- A bright field for the operator's name on each flank of an outdoor patrol robot.
- It lies on a flat, upright nylon wall. The free flat area is 240 mm long and 56 mm high, measured about the plate's centre.
- The wall grows and shrinks by up to 0.8 % with moisture. It mustn't buckle the plate or work it loose.
- The wall is only 4 mm thick and keeps rain off electronics, so it should not be pierced.
- People brush past the robot and handle it.
- Sun, rain and washing for years; no load but its own weight.
- 120 a year.

A plate without holes leaves the wall whole, so this is a plain flat blank with its back free for bonding. Half its length is 111 mm, and 0.8 % of that is 0.9 mm of slip under each end. A soft foam tape can shear that far; a rigid glue would not.

It is 222 x 46 mm with fully round ends, so it has no corner to catch a sleeve or start peeling. Stainless 304 stays bright without paint. At 0.91 mm thick it weighs about 70 g, which suits tape.

Laser cutting needs no tool for 120 a year, but it leaves a sharp edge. The outer edge is broken by 0.3 mm on a grinder, since the sheet is too thin to tumble flat or clamp for milling.

The part in build123d (millimetres):

```python
"""Name plate."""

from build123d import *

EDGE_BREAK = 0.3  # chamfer round the front face; the back, at z = 0, stays plain
CENTRE = [(0, 0)]
NAME_PLATE = (222, 46, 0.91)


def oval(long, wide, low, high, at=CENTRE, plane=Plane.XY, mode=Mode.ADD):
    with BuildSketch(plane.offset(low)) as outline:
        with Locations(*at):
            SlotOverall(long, wide)
    extrude(outline.sketch, amount=high - low, dir=plane.z_dir, mode=mode)


with BuildPart() as plate:
    oval(*NAME_PLATE[:2], 0, NAME_PLATE[2])
    chamfer(plate.edges().group_by(Axis.Z)[-1], EDGE_BREAK)

result = plate.part
```
